Four of these go into each small quadcopter, 800,000 a year. The gear sits on a coreless motor's shaft and drives a crown gear that turns the propeller, 3.27 to 1.

Measure from the rotor axis along the motor's axis, which crosses it at a right angle. The shaft is 1.0 mm, knurled, and runs from the motor's face at 7.6 mm to 2.6 mm. A wall round it ends at 6.5 mm. The crown is moulded in PA6 and has 36 teeth of module 0.3, for a 20 degree pressure angle, between radii of 5.1 and 5.9 mm. Its tooth tips lie 1.45 mm from the motor's axis and its roots 2.15 mm. The pair needs 0.1 mm of backlash, half of it from this gear.

Torque is 1.1 mN m, 1.7 at the peak, at about 45,000 rpm. There is no lubrication after assembly.

A ratio of 3.27 against 36 teeth asks for 11. Acetal runs well against another plastic with little grease, and a moulded gear this small needs no cutting.

The pitch radius is 1.65 mm, so the peak torque puts 1.7 / 1.65 = 1.0 N on the teeth. With so few teeth their feet would be thin, so I shift the profile outward by 0.3 module. The tips reach 2.0 mm, 0.15 mm short of the crown's roots. The pinion's own roots, at 1.32 mm, clear the crown's tips by 0.13 mm.

The crown's ring is only 0.8 mm wide, but the pinion is 2 mm long. The rest of the length is there for grip on the shaft, and it lets the gear sit a little off along it without losing contact.

The bore is 0.98 mm, a light press on the 1.0 mm knurl, with a 0.12 mm chamfer to start it straight. There are 0.83 mm of plastic between bore and tooth root.

CAD program (CadQuery, mm):

```python
"""Pinion. z runs along the motor's axis toward the rotor axis; z = 0 is the chamfered end, which faces the motor, 6.15 mm from the rotor axis."""

import math
import cadquery as cq

MODULE = 0.3
PINION_TEETH = 11
PINION_SHIFT = 0.3
PRESSURE_ANGLE = 20
BACKLASH = 0.1
PINION_R = 2
PINION_W = 2
PINION_BORE = 0.98


def tan(degrees):
    return math.tan(math.radians(degrees))


def polar(radius, degrees):
    return radius * math.cos(math.radians(degrees)), radius * math.sin(math.radians(degrees))


PINION_BASE_R = MODULE * PINION_TEETH / 2 * math.cos(math.radians(PRESSURE_ANGLE))


def pinion_half_tooth(radius):
    """Half the angle that an involute tooth of the pinion takes at that radius, in radians."""
    involute = lambda angle: math.tan(angle) - angle
    at_pitch = (math.pi / 2 + 2 * PINION_SHIFT * tan(PRESSURE_ANGLE) - BACKLASH / 2 / MODULE) / PINION_TEETH  # each gear gives half the backlash
    return at_pitch + involute(math.radians(PRESSURE_ANGLE)) - involute(math.acos(min(PINION_BASE_R / radius, 1)))


root = MODULE * (PINION_TEETH / 2 - 1.4 + PINION_SHIFT)
flank = [polar(r, math.degrees(pinion_half_tooth(r))) for r in (PINION_BASE_R, (PINION_BASE_R + PINION_R) / 2, PINION_R)]
foot = polar(root - 0.1, math.degrees(pinion_half_tooth(root)))
tooth = (
    cq.Workplane("XY")
    .moveTo(foot[0], 0)
    .lineTo(*foot)
    .lineTo(*flank[0])
    .threePointArc(flank[1], flank[2])
    .lineTo(flank[-1][0], 0)
    .mirrorX()
    .extrude(PINION_W)
)
pinion = (
    cq.Workplane("XY")
    .circle(root)
    .circle(PINION_BORE / 2)
    .extrude(PINION_W)
    .faces("<Z")
    .edges(cq.selectors.RadiusNthSelector(0))
    .chamfer(0.12)
)
for i in range(PINION_TEETH):
    pinion = pinion.union(tooth.rotate((0, 0, 0), (0, 0, 1), i * 360 / PINION_TEETH))

result = pinion
```
